Left wall of a plate sealer's frame, 300 a year. Dimensions (y, z) in mm from the machine's front and bench.

Its inner face locates the deck (31–153, 60–70), motor plate (338–348, 20–88), cutter plate (199–209, 110–240), press bridge (26–158, 305–315) and foil-guide bars at (248, 148), (248, 265), (225, 453). It stands on the base at z 16; guard and screen mount meet its front edge at y 19.

The foil spindle's 6 mm journal lifts out from (310, 510), above a stop pin at (314.5, 488). A feed roller's journal crosses at (251, 175), the press head's 14 mm arm at y 92, z 155–238, cables near (320, 185). Power supply (305, 355), relay (205, 290) and housing panels, within y 398 and z 532, hang on its outside. The mains' protective earth is fixed there too, by an M4 screw at (315, 95).

Pressing pulls deck and bridge apart with 260 N between two walls. The pair may weigh 11 kg.

One flat plate can locate all these members, so I laser-cut it, then drill, tap and ream it. It measures 371 × 508 × 6 mm. In steel it would weigh 7.7 kg, over its 5.5 kg share; in aluminium 6061-T6 it is 2.6 kg.

Deck, motor plate and bridge each get two reamed 6 mm dowel holes beside their screws, so the frame squares itself.

The 6 mm thickness suits the M3 threads in the lower and front edges, which keep 1.5 mm of metal on each side.

A 94 × 194 window lets the head's arm travel with 40 mm free in front and behind. A second, 60 × 100, passes cables. The strip in front of the large window is 26 mm wide, and 22 at a hole. With half of this wall's 130 N it is pulled at 65 / (22 × 6) = 0.5 MPa.

The spindle drops into an open slot 6.4 mm wide, whose V-shaped mouth leads it in.

The part in CadQuery (millimetres):

```python
"""Left plate."""

import math

import cadquery as cq

SHEET, PLATE, THICK = 1.5, 6, 10  # steel panels, thin and thick aluminium plate
PITCH = {3: 0.5, 4: 0.7, 5: 0.8, 8: 1, 10: 1}  # M8 and M10 are fine threads
CLEAR = {3: 3.4, 4: 4.5, 5: 5.5}
DOWEL_D = 6
DEPTH = 400
HEIGHT = 534
FLOOR = 10
MID_Z = (FLOOR + HEIGHT) / 2
COVER_SCREW_Y, COVER_SCREW_Z = 28, (MID_Z - 184, MID_Z + 184)
LUG_REACH = 28
FRONT_LUG_Z, REAR_LUG_Z, BROW_LUG_Y, TOP_LUG_Y = (50, 268), (60, 470), (40,), (66, 352)
BEZEL_T = 12
HINGE_T = 4
HINGE_Y = BEZEL_T + SHEET
WELL_Y = HINGE_Y + HINGE_T
WELL_SCREW_Z = (315, 440)
ROLL_Y = 310
ROLL_Z = 510
JOURNAL_D = 6
DOG_D = 3
STOP_PIN = (ROLL_Y + (DOG_D + DOWEL_D) / 2, ROLL_Z - 22)
FRAME_FRONT, FRAME_BACK, FRAME_LOW, FRAME_TOP, FRAME_R = WELL_Y + SHEET, 390, FLOOR + PLATE, 524, 12
BASE_SCREW_Y = (60, DEPTH / 2, DEPTH - 60)
WINDOWS = [(92, 189, 94, 194), (320, 185, 60, 100)]  # middle y, z, width, height
GUARD_SCREW_Z = (66, 250)
PRESS_Y = 92
DECK_Z = 60
DECK_SCREW_Y = (-34, 34)
DECK_DOWEL_Y = (-50, 50)
TRAY_BACK = 338
MOTOR_PLATE_SCREW_Z = (28, 80)
MOTOR_PLATE_DOWEL_Z = (41, 67)
BRIDGE_Z = 305
BRIDGE_SCREW_Y = (-46, 46)
BRIDGE_DOWEL_Y = (-30, 30)
FILM_Z = 105
CUT_Y = 196
BLADE_T = 2.8
CUTTER_BACK = CUT_Y + BLADE_T + THICK
CUTTER_SCREW_Z = (145, 225)
NIP_Y = 241
NIP_Z = 175
ROLLER_D = 20
ROLLER_Y = NIP_Y + ROLLER_D / 2
BUSH_PLATE_HOLES = (-13, 13)
GUIDE_T = 0.8
GUIDE_GAP = 2
GUIDE_R = 24
GUIDE_RISE = 158
GUIDE_LEAN = 8
BAR_Z = (148, 265)
BAR_UP = 163
BAR_BACK = GUIDE_GAP / 2 + GUIDE_T
BAR_END = -3
BARS = [*[cq.Location((0, NIP_Y, z)) for z in BAR_Z],  # places on the film's line
        cq.Location((0, NIP_Y + GUIDE_GAP / 2 - GUIDE_R, FILM_Z + GUIDE_R + GUIDE_RISE))
        * cq.Location((0, 0, 0), (1, 0, 0), GUIDE_LEAN)
        * cq.Location((0, GUIDE_R - GUIDE_GAP / 2, BAR_UP))]
SUPPLY, SUPPLY_HOLES = (305, 355), [(y, z) for y in (-31, 31) for z in (-37, 37)]
RELAY, RELAY_HOLES, EARTH = (205, 290), (-23.8, 23.8), (315, 95)
TIES = {"supply tie": (328, 255, 90), "trunk": (280, 100, 0), "loop": (170, 130, 90), "relay tie": (220, 190, 90),
        "dc": (295, 258, 90), "drawer": (365, 125, 90)}  # y, z, the bundle's way in degrees


def holes(body, d, points):
    """Through holes along z."""
    return body.cut(cq.Workplane("XY").pushPoints(points).circle(d / 2).extrude(PLATE))


def taps(body, m, depth, places):
    """Blind threads, with the tap drill three pitches deeper."""
    body = body.cut(places.circle(m / 2).extrude(depth))
    return body.cut(places.circle((m - PITCH[m]) / 2).extrude(depth + 3 * PITCH[m]))


BAR_SCREWS = [(bar * cq.Location((0, BAR_BACK + THICK / 2, BAR_END))).toTuple()[0][1:] for bar in BARS]
FRAME_SCREWS = ([(PRESS_Y + y, DECK_Z + THICK / 2) for y in DECK_SCREW_Y] + [(TRAY_BACK + THICK / 2, z) for z in MOTOR_PLATE_SCREW_Z] + BAR_SCREWS
                + [(CUTTER_BACK - THICK / 2, z) for z in CUTTER_SCREW_Z] + [(PRESS_Y + y, BRIDGE_Z + THICK / 2) for y in BRIDGE_SCREW_Y])
FRAME_DOWELS = ([(PRESS_Y + y, DECK_Z + THICK / 2) for y in DECK_DOWEL_Y] + [(TRAY_BACK + THICK / 2, z) for z in MOTOR_PLATE_DOWEL_Z]
                + [(PRESS_Y + y, BRIDGE_Z + THICK / 2) for y in BRIDGE_DOWEL_Y])
LUGS = ([(SHEET, z, (1, 0)) for z in FRONT_LUG_Z] + [(y, HEIGHT - SHEET, (0, -1)) for y in BROW_LUG_Y + TOP_LUG_Y]
        + [(DEPTH - SHEET, z, (-1, 0)) for z in REAR_LUG_Z])  # y, z and the way inward
LUG_SCREWS = [(y + way[0] * (LUG_REACH - SHEET), z + way[1] * (LUG_REACH - SHEET)) for y, z, way in LUGS]
SUPPLY_SCREWS = [(SUPPLY[0] + y, SUPPLY[1] + z) for y, z in SUPPLY_HOLES]
RELAY_SCREWS = [(RELAY[0], RELAY[1] + z) for z in RELAY_HOLES]
BUSH_PLATE_SCREWS = [(ROLLER_Y, NIP_Z + z) for z in BUSH_PLATE_HOLES]
TIE_HOLES = [(y - s * math.sin(math.radians(way)), z + s * math.cos(math.radians(way)))
             for y, z, way in TIES.values() for s in (-5.5, 5.5)]


def rounded(y, z, w, h):
    """A plate with rounded corners about its middle."""
    return cq.Workplane("XY").center(y, z).rect(w, h).extrude(PLATE).edges("|Z").fillet(FRAME_R)


# drawn in y and z of the product
plate = rounded((FRAME_FRONT + FRAME_BACK) / 2, (FRAME_LOW + FRAME_TOP) / 2, FRAME_BACK - FRAME_FRONT, FRAME_TOP - FRAME_LOW)
for window in WINDOWS:
    plate = plate.cut(rounded(*window))

roll = cq.Workplane("XY").center(ROLL_Y, FRAME_TOP)
plate = plate.cut(roll.slot2D(2 * (FRAME_TOP - ROLL_Z) + JOURNAL_D, JOURNAL_D + 0.4, 90).extrude(PLATE))
plate = plate.cut(roll.polygon(4, 14 * math.sqrt(2)).extrude(PLATE))  # leads the spindle in

plate = holes(plate, 5.5, TIE_HOLES)
plate = holes(plate, CLEAR[4], FRAME_SCREWS)
plate = holes(plate, DOWEL_D, FRAME_DOWELS + [STOP_PIN])
plate = holes(plate, 4, LUG_SCREWS)
plate = holes(plate, 3, [(COVER_SCREW_Y, z) for z in COVER_SCREW_Z])
plate = taps(plate, 3, 8, cq.Workplane("ZX", origin=(0, FRAME_LOW, PLATE / 2)).pushPoints([(0, y) for y in BASE_SCREW_Y]))
plate = taps(plate, 3, 8, cq.Workplane("YZ", origin=(FRAME_FRONT, 0, PLATE / 2)).pushPoints([(z, 0) for z in WELL_SCREW_Z + GUARD_SCREW_Z]))

plate = holes(plate, 9, [(ROLLER_Y, NIP_Z)])
plate = holes(plate, 3, BUSH_PLATE_SCREWS)
plate = holes(plate, CLEAR[3], SUPPLY_SCREWS)
plate = holes(plate, 4, RELAY_SCREWS + [EARTH])

result = plate
```
